- Covers the sensors at the rear of a servo motor and lets the cable out sideways.
- Datum: the rear shield's outer face, distances rearwards, angles about the motor's axis.
- A round deck on the shield, 58.5 mm across, rises to 2.5 mm. It has M3 threads at radius 26, at 45° and every 90°.
- Gasket: 2 mm rubber on the datum face, to be squeezed to 1.6 mm and no further.
- Inside: a 46 mm sensor board, cut back to 7 mm around each screw's axis; its screw heads reach 19.5 mm.
- Cable gland: M16 x 1.5, axis at 12.2 mm, pointing to 180°. Its sealing face is 37.5 mm from the motor's axis and 19 mm across.
- Room: within the motor's 86 mm square, and up to 38 mm long.
- IP54; earthed through the shield.
- 20,000 a year.

The gland sets the height. Its 19 mm seat needs a little metal on both sides, which makes the cap 21.4 mm long. That also leaves 1 mm above the board's screw heads.

I die cast it in A380. The gland's seat is then faced, and its hole drilled and tapped. The body is round, 65 mm across, with a flat pad 23 mm wide for the gland. Behind the pad the wall is about 6.4 mm thick, or four turns of thread, while the end wall is 2.5 mm.

Four hollow columns inside reach down to the deck. They stop the cap metal to metal when the gasket is at 1.6 mm, and their unpainted feet earth it. Each is 10.8 mm across at the foot and clears the board's cut-outs. The screws sit at the bottom of 7 mm wells, on a 2.2 mm floor, so short ones are enough and no head stands out. Their holes open inside the gasket, so each head needs a bonded sealing washer, 6.35 x 1.2 mm, to keep water out. The mouth is 59 mm and centres on the deck.

The part in FreeCAD (millimetres):

```python
"""Cap.

Z is the motor's axis and points rearwards. z = 0 is the cap's rim, 1.6 mm behind the rear shield's outer face.
Names that end in _AT are stations from the motor's front mounting face, 107 mm ahead of the rear shield's outer face.
"""

import FreeCAD as App
import Part
from FreeCAD import Vector
from math import atan2, degrees, radians, sqrt, tan

FLANGE_T, HOUSING_L, REAR_T = 9, 88, 10
REAR_AT = FLANGE_T + HOUSING_L
CAST_R = 1
M3_HOLE = 3.4
DECK_D, DECK_H = 58.5, 2.5
DECK_AT = REAR_AT + REAR_T + DECK_H
CAP_D, CAP_END_AT, CAP_EDGE_R, CAP_DRAFT = 65, 130, 1.2, 1.2
PAD_W, PAD_REACH, PAD_R = 23, 38, 2
GASKET_SQUEEZED = 1.6
CAP_AT = REAR_AT + REAR_T + GASKET_SQUEEZED
CAP_L = CAP_END_AT - CAP_AT
CAP_MOUTH, CAP_WALL, CAP_CORE_DRAFT, PAD_WALL = DECK_D + 0.5, 2.5, 2, 6.5
COLUMN_R, COLUMN_COUNT, COLUMN_D, COLUMN_FLOOR, WELL_D = 26, 4, 10.8, 2.2, 7
COLUMN_FOOT, COLUMN_SPREAD = DECK_AT - CAP_AT, CAP_L * tan(radians(CAP_CORE_DRAFT))
GLAND_AT = 119.2
GLAND_THREAD = 16
GLAND_THREAD_L = 8
GLAND_SEAT, GLAND_SPOT_D = PAD_REACH - 0.5, 19

ORIGIN, Z = Vector(0, 0, 0), Vector(0, 0, 1)
TIP_R = 0.01  # keeps the tips of the cones in the room's inner corners off the rim


def level(edges, z):
    """The edges that lie flat at height z."""
    return [e for e in edges if abs(e.CenterOfMass.z - z) < 1e-4]


def at_columns(shape):
    """Copies of a shape drawn at (COLUMN_R, 0), one at each screw column"""
    return [shape.rotated(ORIGIN, Z, (k + 0.5) * 360 / COLUMN_COUNT) for k in range(COLUMN_COUNT)]


def drum(radius, half_w, blend_r, height, inset):
    """The drafted round body with its blends into the pad, and the x where the pad starts"""
    y = half_w + blend_r
    x = -sqrt((radius + blend_r) ** 2 - y ** 2)
    swing = degrees(atan2(y, -x))
    body = Part.makeCone(radius, radius - inset, height, ORIGIN, Z, 360 - 2 * swing)
    body.rotate(ORIGIN, Z, swing - 180)
    web = Part.Face(Part.makePolygon([ORIGIN, Vector(x, y, 0), Vector(x, -y, 0), ORIGIN]))
    web = web.extrude(Vector(0, 0, height))
    for side in (y, -y):
        web = web.cut(Part.makeCone(blend_r, blend_r + inset, height, Vector(x, side, 0)))
    return body, web, x


def pad_blocks(start, reach, half_w, corner_r, height, inset):
    """A block with the pad's drafted sides and a block with its drafted end"""
    points = [
        Vector(start, -half_w, 0),
        Vector(start, half_w, 0),
        Vector(start, half_w - inset, height),
        Vector(start, inset - half_w, height),
    ]
    sides = Part.Face(Part.makePolygon(points + points[:1]))
    sides = sides.extrude(Vector(corner_r - reach - start, 0, 0))
    y = corner_r - half_w
    points = [
        Vector(start, y, 0),
        Vector(-reach, y, 0),
        Vector(inset - reach, y, height),
        Vector(start, y, height),
    ]
    end = Part.Face(Part.makePolygon(points + points[:1])).extrude(Vector(0, -2 * y, 0))
    return sides, end


def cap_body():
    inset = CAP_L * tan(radians(CAP_DRAFT))
    body, web, start = drum(CAP_D / 2, PAD_W / 2, PAD_R, CAP_L, inset)
    sides, end = pad_blocks(start, PAD_REACH, PAD_W / 2, PAD_R, CAP_L, inset)
    corners = []
    for side, turn in ((1, 90), (-1, 180)):
        centre = Vector(PAD_R - PAD_REACH, side * (PAD_W / 2 - PAD_R), 0)
        corner = Part.makeCone(PAD_R, PAD_R - inset, CAP_L, ORIGIN, Z, 90)
        corner.rotate(ORIGIN, Z, turn)
        corner.translate(centre)
        corners.append(corner)
    solid = body.multiFuse([web, sides, end] + corners).removeSplitter().Solids[0]
    return solid.makeFillet(CAP_EDGE_R, level(solid.Edges, CAP_L))


def cap_room():
    """The inside of the cap, less the screw columns that stand on the shield's deck"""
    height = CAP_L - CAP_WALL
    inset = height * tan(radians(CAP_CORE_DRAFT))
    half_w = (PAD_W - 2 * CAP_WALL + 1) / 2
    body, web, start = drum(CAP_MOUTH / 2, half_w, TIP_R, height, inset)
    sides, end = pad_blocks(start, PAD_REACH - PAD_WALL, half_w, 0, height, inset)
    room = body.multiFuse([web, sides.common(end)]).removeSplitter().Solids[0]
    room = room.makeFillet(CAST_R, level(room.Edges, height))
    column = Part.makeCone(COLUMN_D / 2, COLUMN_D / 2 + COLUMN_SPREAD, CAP_L, Vector(COLUMN_R, 0, COLUMN_FOOT))
    for c in at_columns(column):
        room = room.cut(c)
    return room


def cap_casting():
    cap = cap_body().cut(cap_room())
    # wells for the screws
    well = Part.makeCone(WELL_D / 2, WELL_D / 2 + COLUMN_SPREAD, CAP_L,
                         Vector(COLUMN_R, 0, COLUMN_FOOT + COLUMN_FLOOR))
    hole = Part.makeCylinder(M3_HOLE / 2, CAP_L, Vector(COLUMN_R, 0, 0))
    for tool in at_columns(well) + at_columns(hole):
        cap = cap.cut(tool)
    return cap


cap = cap_casting()
gland = Vector(-GLAND_SEAT, 0, GLAND_AT - CAP_AT)
cap = cap.cut(Part.makeCylinder(GLAND_SPOT_D / 2, 1, gland, Vector(-1, 0, 0)))
cap = cap.cut(Part.makeCylinder(GLAND_THREAD / 2, GLAND_THREAD_L, gland, Vector(1, 0, 0)))

result = cap
Part.show(result)
```
